- Permanent top of a robot's removable dust bin, and part of its visible deck. Hands press on it.
- Datum: floor under the drive axle; x right, y forward, z up.
- Deck: top z 95; opening 214.7 mm wide; fixed edge y 7; ledge z 92.1 from y -44 forward.
- Bin, ABS: wall tops z 91, 1.6 thick. Outer faces x ±95.4 from y -50.6 back, x ±105.4 behind y -131.6, then a round rear of radius 174.5. Inside, a rib 1.4 thick runs across at y -105, top z 91.
- Latch frame: 61 × 24.5, centred at (0, -69.5), reached from above. Its arm, 20 wide, crosses the front wall. Its 3 mm trunnions, at y -61, z 90.7 and out to x ±34.5, lie in slots open at the top; hold them down.
- Latch spring: axis (37, -70.5), bore 4.2, pushes up with 2 N.
- Door button: 4 mm trunnions at y -165, z 89.5, from x ±14 outward; hold them down.
- 300,000 a year.

ABS welds to an ABS bin, so the joint needs no screws or seal and the lid comes from a two-plate mould.

The plate is 2.5 thick with its top at z 95, flush with the deck. It runs on to y 6.2, nearly 57 mm beyond the bin's front wall. That overhang lies 0.4 above the deck's ledge, so a pressing hand soon finds support. At 212 wide it clears the opening by over 1 mm a side.

A rim 1.5 high follows the wall tops for ultrasonic welding, 1.6 wide on the straight walls. Short ribs inside the walls place the lid sideways and stop it from going forward; two tongues at y -103.5, just ahead of the bin's cross rib, stop it from sliding back. The rim is left out over 21 mm where the latch's arm passes.

A flat rim on flat wall tops would give the weld nothing to start on, so a pointed ridge 0.8 wide and 0.4 high runs under the rim, along the middle of the walls. It is drawn as moulded, 0.4 deep in the wall tops, and melts into them. Round the rear, the sloping outside would leave a rim with its inner face at radius 172.5 a neck of only 0.5 under the plate; the face lies at 171, which makes the neck 1.6. Tongues along the walls would stand only 0.1 from the rim, a slot too thin for the mould's steel. So the ribs there, 1.4 thick and 3 long, in four pairs 20 apart, run inward from the rim, square to the wall. They reach as deep as the two tongues, 0.1 clear of the wall's inner face.

The lid also closes two mechanisms. A 3.8 peg centres the latch spring, the plate lies 0.3 above the latch's trunnions, and two forks come down over the button's trunnions. Neither then needs a retainer. Forks 2.4 thick and a solid peg would show as sink marks on top of a 2.5 plate, so the forks are 1.5 thick and the peg is cored with a 2 mm hole. Once the lid is welded, these parts cannot be serviced.

CAD program (build123d, mm):

```python
"""Bin lid."""

from functools import cache
from math import acos, atan2, cos, degrees, dist, radians, sin, tan
from build123d import *

WALL = 2.5
DRAFT = 0.6
LEAN = tan(radians(DRAFT))
SIDES = (1, -1)  # right, left
DECK = 95
SKIRT_Z, SKIRT_R = 21, 176.5
SHOULDER_Z, SHOULDER_R, DECK_R = 91, 174.5, 171
SPLIT_Y = 7  # where the bin's top meets the panels
BIN_HALF, BIN_Z, BIN_TOP = 106, 30, SHOULDER_Z
BOX_X = 96
BOX_Y = (-131, -50)
FINGER, FINGER_Y = (62, 25.5), -69.5
LATCH_SPRING = (37, -70.5)
LATCH_HALF = 10  # half the width of its arm
BUTTON_PIVOT = (-165, 89.5)
BUTTON_PIN_D = 4
BUTTON_HALF = 14
WELD_RIDGE = (0.8, 0.4)  # width and height


def polar(r, angle, about=(0, 0)):
    return about[0] + r * cos(radians(angle)), about[1] + r * sin(radians(angle))


def both(*places):
    return [(s * x, y) for x, y in places for s in SIDES]


CUT, KEEP = Mode.SUBTRACT, Mode.INTERSECT
ACROSS = Plane.YZ  # sketch (y, z), depth along +x


def rect(x0, x1, y0, y1, r=0):
    with BuildSketch() as s:
        with Locations(((x0 + x1) / 2, (y0 + y1) / 2)):
            RectangleRounded(abs(x1 - x0), abs(y1 - y0), r) if r else Rectangle(abs(x1 - x0), abs(y1 - y0))
    return s.sketch


def panes(size, *places, r=0, grow=0):
    w, h = size[0] + 2 * grow, size[1] + 2 * grow
    with BuildSketch() as s:
        with Locations(*places or [(0, 0)]):
            RectangleRounded(w, h, r + grow) if r else Rectangle(w, h)
    return s.sketch


def discs(d, *places):
    with BuildSketch() as s:
        with Locations(*places or [(0, 0)]):
            Circle(d / 2)
    return s.sketch


def polygon(*corners):
    turn = sum(a[0] * b[1] - a[1] * b[0] for a, b in zip(corners, corners[1:] + corners[:1]))
    with BuildSketch() as s:
        Polygon(*corners[::1 if turn > 0 else -1], align=None)
    return s.sketch


def wrap(*circles):
    """The outline of a band round (centre, radius) circles, listed anticlockwise."""
    ways = [degrees(atan2(b[1] - a[1], b[0] - a[0]) - acos((ra - rb) / dist(a, b))) for (a, ra), (b, rb) in zip(circles, circles[1:] + circles[:1])]
    with BuildSketch() as s:
        with BuildLine():
            for k, (at, r) in enumerate(circles):
                to, r_to = circles[(k + 1) % len(circles)]
                CenterArc(at, r, ways[k - 1], (ways[k] - ways[k - 1]) % 360)
                Line(polar(r, ways[k], at), polar(r_to, ways[k], to))
        make_face()
    return s.sketch


def prism(sketch, start, end, draft=DRAFT, on=Plane.XY):
    """The sketch, drawn at depth start and extruded to end; it narrows by the draft on the way, and widens if that is negative."""
    solids = []
    for face in sketch.faces():
        solid = Solid.extrude(face.moved(Pos(0, 0, start)), (0, 0, end - start))
        if draft:
            walls = [f for f in solid.faces() if abs(f.normal_at().Z) < 0.5]
            solid = solid.draft(walls, Plane((0, 0, start), z_dir=(0, 0, end - start)), draft)
        solids.append(solid.moved(on.location))
    return Part(solids)


def lathe(*corners):
    """(r, z) corners revolved about z."""
    return Solid.revolve(polygon(*corners).face().rotate(Axis.X, 90), 360, Axis.Z)


def pad(sketch, start, end, draft=DRAFT, on=Plane.XY):
    add(prism(sketch, start, end, draft, on))


def pocket(sketch, start, end, draft=DRAFT, on=Plane.XY):
    add(prism(sketch, start, end, draft, on), mode=CUT)


def pegs(d, places, root, tip, on=Plane.XY, lead=0.3):
    """Straight pins and journals with a lead-in at the tip."""
    way = 1 if tip > root else -1
    pin = lathe((0, root), (d / 2, root), (d / 2, tip - way * lead), (d / 2 - lead, tip), (0, tip))
    add([pin.moved(on.location * Pos(*at)) for at in places])


@cache
def rear_skin(inset=0):
    """The round rear shell, or the room inside it."""
    low = SKIRT_R + (SKIRT_R - SHOULDER_R) * SKIRT_Z / (SHOULDER_Z - SKIRT_Z)
    return lathe((0, 0), (low - inset, 0), (SHOULDER_R - inset, SHOULDER_Z - 0.4 * inset), (DECK_R - 0.45 * inset, DECK - inset), (0, DECK - inset))


def bin_plan(inset=0):
    return rect(-BOX_X + inset, BOX_X - inset, -200, BOX_Y[1] - inset, 1.2) + rect(-BIN_HALF + inset, BIN_HALF - inset, -200, BOX_Y[0] - inset)


under, top_inset = DECK - WALL, (BIN_TOP - BIN_Z) * LEAN
inner_x, inner_y = BOX_X - top_inset - 1.6, BOX_Y[1] - top_inset - 1.6  # inner faces of the bin's walls
weld_room = lambda grow: bin_plan(top_inset + 0.8 - grow) & discs(2 * (SHOULDER_R - 0.8 + grow))  # out to the middle of the walls' tops
with BuildPart() as lid:
    pad(rect(-BIN_HALF, BIN_HALF, -200, SPLIT_Y - 0.8, 0.8), under, DECK, 0)
    pad(bin_plan(top_inset) - (bin_plan(top_inset + 1.6) & discs(2 * SHOULDER_R - 7)), BIN_TOP, under, 0)  # welding rim
    pad(weld_room(WELD_RIDGE[0] / 2) - weld_room(-WELD_RIDGE[0] / 2), BIN_TOP, BIN_TOP - WELD_RIDGE[1], 40)  # energy director, which melts into the walls' tops
    add(rear_skin(), mode=KEEP)
    pocket(rect(-LATCH_HALF - 0.5, LATCH_HALF + 0.5, BOX_Y[1] - 4, BOX_Y[1] + 1), BIN_TOP - 1, under, 0)
    for gap, low in ((0.1, BIN_TOP - 1), (-0.2, BIN_TOP)):  # locating ribs: clear of the walls below, one with the rim above
        pad(panes((3, 1.4), *both((inner_x - gap - 1.5, -80), (inner_x - gap - 1.5, -100))) + panes((1.4, 3), *both((50, inner_y - gap - 1.5), (70, inner_y - gap - 1.5))), under, low, 0)
    pad(panes((24, 1.4), *both((60, BOX_Y[0] + 27.5))), under, BIN_TOP - 1, 0)  # locating tongues, ahead of the bin's cross rib
    pad(panes((1.5, 8), *both((BUTTON_HALF + 1.15, BUTTON_PIVOT[0] + 0.6))), under + 0.5, BUTTON_PIVOT[1] - 1.3)  # forks over the button's trunnions
    pocket(wrap((BUTTON_PIVOT, BUTTON_PIN_D / 2 + 0.1), ((BUTTON_PIVOT[0], 80), BUTTON_PIN_D / 2 + 0.2)), -30, 30, 0, ACROSS)
    pegs(3.8, [LATCH_SPRING], under + 0.5, under - 1.2)
    pocket(discs(2, LATCH_SPRING), under - 1.2, under)  # core, against a sink mark
    pocket(panes(FINGER, (0, FINGER_Y), r=0.8), under, DECK, 0)

result = lid.part
```
